Job: close the inner end of a drone's wing panel and hold what meets the fuselage there. Positions are (distance behind the datum, height above the chord line) in mm; the datum lies 92 mm behind the leading edge.

- Wing skins: 1 mm, chord 274 mm, Clark Y section.
- Sleeve of the main joiner: 22 mm outside, at (40.5, 8).
- Incidence pin: 4 mm, slides in at (125, 4.5).
- Lock pin: 5 mm, passes freely at (-11, 14) into a latch behind the rib.
- Power plug: body 39 × 9 mm at (-48, 3.5). Servo plug: 11 × 5 mm at (97, 7). Both have flanges that lie on a wall 3 mm behind the face.

With one rotor at full thrust and the other at hover, the boom twists the panel with 13 N m. Joiner and incidence pin resist it. The panel is rigged daily, outdoors. 240 a year.

Twist decides the material here. The incidence pin stands 84.5 mm behind the joiner, so 13 N m loads it with about 155 N. In a 3 mm plate that is 155 / (4 × 3) = 13 MPa on the hole's edge. Birch plywood takes this, is light and bonds well to skins and spar; wear from daily rigging is to be tested. Three millimetres also suits the plugs' flanges.

The outline follows the inside of the skins with a 0.15 mm glue line. It stops 12 mm ahead of the trailing edge, where the section becomes too thin to be useful.

Of the two pin holes, only the incidence pin's locates the panel closely, at 4.2 mm. The lock pin's is 5.5 mm, so the latch holds the panel on but does not fight over its position. The sleeve gets 22.2 mm and each plug 0.2 mm more than its body.

Laser cutting makes outline and holes in one pass, so they stay true to each other. Varnish keeps damp out.

The model, in CadQuery:

```python
"""Root rib."""

import cadquery as cq

BOND = 0.15  # glue line
PLY = 3  # frames, ribs and webs
TAB_PLAY = 0.2
SKIN = 1
CORE = SKIN + BOND  # where what is bonded inside the skins begins
ROOT_X = 103
TIP_X = 1150
ROOT_LE, TIP_LE, WING_TE = -92, 14, 182
TE_LAND = 2
CLARK_Y = {1: [(0, 0), (0.003, 0.04), (0.12, 0.105), (0.45, 0.1155), (0.7, 0.063)], -1: [(0, 0), (0.002, 0.03), (0.08, 0.0345), (0.25, 0.028125)]}
MAIN_JOINER = (20, 17, 40.5)
JOINER_Z = 8
SLEEVE_WALL = 1
ROOT_FACE = {"latch": (-11, 14), "dowel": (125, 4.5), "plug": (97, 7), "power": (-48, 3.5)}  # y, z on the faces that part
DOWEL_D = 4
PLUG_BODIES = {"power": (39, 9), "plug": (11, 5)}
PIN_D = 5


def foil_side(foil, side, le, te, inset, count=12):
    """One side of an airfoil as (y, z), inset from its skin: the curved part from the leading edge, then the end of the straight flank."""
    poles, chord = foil[side], te - TE_LAND - le - SKIN
    points = [(le + inset, 0)]
    for k in range(1, count + 1):
        row, t = [cq.Vector(*pole) * chord for pole in poles], k / count
        while len(row) > 2:
            row = [a + (b - a) * t for a, b in zip(row, row[1:])]
        along = (row[1] - row[0]).normalized()
        point = row[0] + (row[1] - row[0]) * t + cq.Vector(-along.y, along.x) * (SKIN - inset)
        points.append((le + SKIN + point.x, side * point.y))
    (y, z), fall = points[-1], flank_fall(foil, side)
    end = min(te, y + abs(z) / fall)
    return points + [(end, z - side * fall * (end - y))]


def flank_fall(foil, side):
    return foil[side][-1][1] / (1 - foil[side][-1][0])


def foil_z(foil, side, le, te, inset, y):
    points = foil_side(foil, side, le, te, inset, 60)
    (y0, z0), (y1, z1) = next((pair for pair in zip(points, points[1:]) if pair[1][0] >= y), points[-2:])
    return z0 + (z1 - z0) * (y - y0) / (y1 - y0)


def foil_wire(foil, le, te, inset=0.0, stop=0):
    """The closed section, drawn flat; stop cuts it off so far ahead of its trailing edge."""
    top, bottom = [foil_side(foil, side, le, te, inset)[:-1] for side in (1, -1)]
    top_end, bottom_end = [(te - stop, foil_z(foil, side, le, te, inset, te - stop)) for side in (1, -1)]
    return (
        cq.Workplane("XY")
        .spline(top, parameters=list(range(len(top))))
        .lineTo(*top_end)
        .lineTo(*bottom_end)
        .lineTo(*bottom[-1])
        .spline(bottom[::-1], parameters=list(range(len(bottom))))
        .close()
    )


def wing_row(x):
    return ROOT_LE + (TIP_LE - ROOT_LE) * (x - ROOT_X) / (TIP_X - ROOT_X), WING_TE


SLEEVE_D = MAIN_JOINER[0] + 2 * SLEEVE_WALL


def plug_holes(fittings):
    return [(fittings[name], (width + TAB_PLAY, height + TAB_PLAY)) for name, (width, height) in PLUG_BODIES.items() if name in fittings]


fittings = ROOT_FACE

rib = (
    foil_wire(CLARK_Y, *wing_row(ROOT_X + PLY), inset=CORE, stop=12)
    .pushPoints([fittings["latch"]])
    .circle(PIN_D / 2 + 0.25)
    .pushPoints([fittings["dowel"]])
    .circle(DOWEL_D / 2 + 0.1)
    .pushPoints([(MAIN_JOINER[2], JOINER_Z)])
    .circle(SLEEVE_D / 2 + 0.1)
)
for at, size in plug_holes(fittings):
    rib = rib.pushPoints([at]).rect(*size)

# A flat piece about its middle plane.
result = rib.extrude(PLY / 2, both=True)
```
